Seven round sensor leads, each 1.1 mm in diameter, run side by side at 5.8 mm pitch across a circuit board to soldered plugs, in the handle of a demonstration hand. The hand's forearm slides 25 mm and a loop in the leads rolls with it; this part keeps that pull off the plugs and must hold the middle leads as well as the outer ones. Measured from the middle lead, the board has a 2.5 mm hole 24 mm to each side, over a 1.8 mm pilot hole that runs 5.9 mm deep into a nylon boss. The board is 1.6 mm thick and 54 mm wide, and the plug sockets begin 9 mm ahead of the line through the holes. It works in a dry room, and five are needed a year.

The clamp has to press seven soft leads evenly from only two fixing points 48 mm apart, so stiffness decides its section. It is a bar 4.6 mm wide and 6 mm high between the screws, with a notch for each lead. Over a notch 5 mm of height is left; a plain 3 mm bar would leave 2 mm and be about 16 times as limp there.

Each notch is 1.25 mm wide and 1.0 mm deep, so it nips a 1.1 mm lead by 0.1 mm. Silicone fills the rest of the notch and spreads the grip.

The ends drop to 3 mm feet. A 2.2 × 9.5 mm tapping screw through foot and board then has 4.9 mm in the boss. The high part stops 2.8 mm short of each screw's centre, clear of a 4.2 mm head.

Powder-printed PA12 suits five a year: the notches come with the print, and nylon does not cut the jackets. But the print holds only about ±0.2 mm, twice the nip, so a notch may come too deep to touch its lead. Before fitting, a piece of lead is tried in each notch. The bar's underside is rubbed down on flat abrasive paper until the lead stands at least 0.1 mm proud in all seven, and any notch where it then stands prouder is filed deeper to match.

CAD program (build123d, mm):

```python
"""Lead clamp. It keeps the pull of the reach slide off the plugs. Origin on the board."""

from build123d import *

CUT = Mode.SUBTRACT
SNUG = 0.15
LEAD_D = 1.1
BOARD_HOLE = 2.5
BOARD_HOLES = [(x, y) for x in (15, -12.5) for y in (-24, 24)]
CLAMP_X, CLAMP_W, CLAMP_H, CLAMP_FOOT, CLAMP_NIP = 4.5, 4.6, 6, 3, 0.1  # the bar that holds the leads on the board, bedded in silicone
CLAMP_HOLES = [(CLAMP_X, y) for _, y in BOARD_HOLES[:2]]
PLUG_PITCH = 5.8
LEADS = ["discs", "layer", "little", "ring", "middle", "index", "thumb"]  # side by side on the board


def block(xs, ys, zs, mode=Mode.ADD):
    low, high = Vector(min(xs), min(ys), min(zs)), Vector(max(xs), max(ys), max(zs))
    add(Solid.make_box(*(high - low), Plane(low)), mode=mode)


def both(width):
    return -width / 2, width / 2


def plug_y(name):
    return (LEADS.index(name) - len(LEADS) // 2) * PLUG_PITCH


y = CLAMP_HOLES[1][1]
with BuildPart() as part:
    with BuildSketch():
        SlotCenterToCenter(2 * y, CLAMP_W, rotation=90)
        with Locations((0, y), (0, -y)):
            Circle(BOARD_HOLE / 2, mode=CUT)
    extrude(amount=CLAMP_FOOT)
    block(both(CLAMP_W), both(2 * y - CLAMP_W - 1), (0, CLAMP_H))
    for name in LEADS:
        block(both(CLAMP_W), [plug_y(name) + side for side in both(LEAD_D + SNUG)], (0, LEAD_D - CLAMP_NIP), CUT)

result = part.part
```
